- Frames a gauge's dial under the glass, holds the dial down and throws light from round its edge onto its face. 20,000 a year.
- Datum: the front face of the case's lip, on the gauge's axis.
- Case: bore radius 25 mm, wall 1 mm, lip out to radius 27.9 mm. Wall notches are 3.35 mm deep: 2.3 mm wide at 3 and 9 o'clock, centred 1 mm above the axis; 3.3 mm wide at 12 and 6, centred 0.5 mm to the right.
- Dial: radius 23 mm, front face 2.5 mm below datum, with tongues in the notches. Its ticks end at radii from 20.2 to 21.4 mm and should look cut to one circle.
- Pointer: tip radius 18.6 mm, 1.05 to 1.35 mm below datum, never within 20 degrees of six o'clock.
- A 48.8 mm flat glass lies on top, pressed down by a bezel of 28.1 mm inside radius.

The ring is pressed from 0.5 mm DC01 steel in a progressive die, since it needs a dish, a window and four bent legs. The front is painted black; the back stays bright zinc to reflect the light.

The window's 19.55 mm radius clears the pointer by 0.95 mm and hides the ends of all the ticks. The face is dished 1.2 mm at 45 degrees, which brings it closer to the dial while the outer rim stays flat for the glass.

Four legs, 2 and 3 mm wide, enter the case's notches, whose offsets allow one position only. They are 2.54 mm long for a 2.5 mm gap, so closing the bezel presses them on the dial. They are short and stiff, so that 0.04 mm matters. Reliefs 0.8 mm wide beside each leg keep the bends from tearing the rim.

A 2.6 mm lobe at six o'clock reaches in to radius 18 mm, where the pointer never comes.

The part in CadQuery (millimetres):

```python
"""Inner ring."""

import math

import cadquery as cq

LIP_R = 27.9
NOTCHES = [((0, 1, 0), a, 2) for a in (0, 180)] + [((0.5, 0, 0), a, 3) for a in (90, 270)]
NOTCH_DEPTH = 3.3
TONGUE_R = 25.6
WINDOW_R, LOBE_D, LOBE_AT = 19.55, 2.6, 19.3
RING_T, DISH_D, DISH_DEPTH, RELIEF = 0.5, 41, 1.2, 0.8
DIAL_T = 0.8
LEG_L = NOTCH_DEPTH - DIAL_T + 0.04  # a little long: the legs give as the bezel is crimped


def ring_window():
    # where the lobe meets the window's circle
    y = -(WINDOW_R**2 + LOBE_AT**2 - (LOBE_D / 2) ** 2) / (2 * LOBE_AT)
    x = math.sqrt(WINDOW_R**2 - y**2)
    return (
        cq.Workplane("XY")
        .workplane(offset=-NOTCH_DEPTH)
        .moveTo(-x, y)
        .threePointArc((0, WINDOW_R), (x, y))
        .threePointArc((0, LOBE_D / 2 - LOBE_AT), (-x, y))
        .close()
        .extrude(2 * NOTCH_DEPTH)
        .edges("|Z")
        .fillet(RING_T / 2)  # rounded roots of the lobe
    )


root = TONGUE_R - 2 * RING_T
face = [(0, RING_T - DISH_DEPTH), (DISH_D / 2, RING_T - DISH_DEPTH), (DISH_D / 2 + DISH_DEPTH, RING_T), (LIP_R, RING_T)]


def notch(width):
    return (
        cq.Workplane("XY")
        .box(LIP_R, width + 2 * RELIEF, 2 * NOTCH_DEPTH, centered=(False, True, True))
        .translate((root - RELIEF / 2, 0, 0))
    )


def leg(width):
    return (
        cq.Workplane("XZ")
        .workplane(offset=-width / 2)
        .moveTo(root - RELIEF, 0)
        .lineTo(root, 0)
        .tangentArcPoint((TONGUE_R - RING_T, -RING_T), relative=False)
        .lineTo(TONGUE_R - RING_T, -LEG_L)
        .lineTo(TONGUE_R, -LEG_L)
        .lineTo(TONGUE_R, -RING_T)
        .tangentArcPoint((root, RING_T), relative=False)
        .lineTo(root - RELIEF, RING_T)
        .close()
        .extrude(width)
    )


ring = (
    cq.Workplane("XZ")
    .polyline([*face, *[(r, z - RING_T) for r, z in face[::-1]]])
    .close()
    .revolve(360, (0, 0, 0), (0, 1, 0))
    .cut(ring_window())
)
for place, angle, width in NOTCHES:
    ring = ring.cut(notch(width).rotate((0, 0, 0), (0, 0, 1), angle).translate(place))
for place, angle, width in NOTCHES:  # legs that hold the dial down
    ring = ring.union(leg(width).rotate((0, 0, 0), (0, 0, 1), angle).translate(place))

result = ring
```
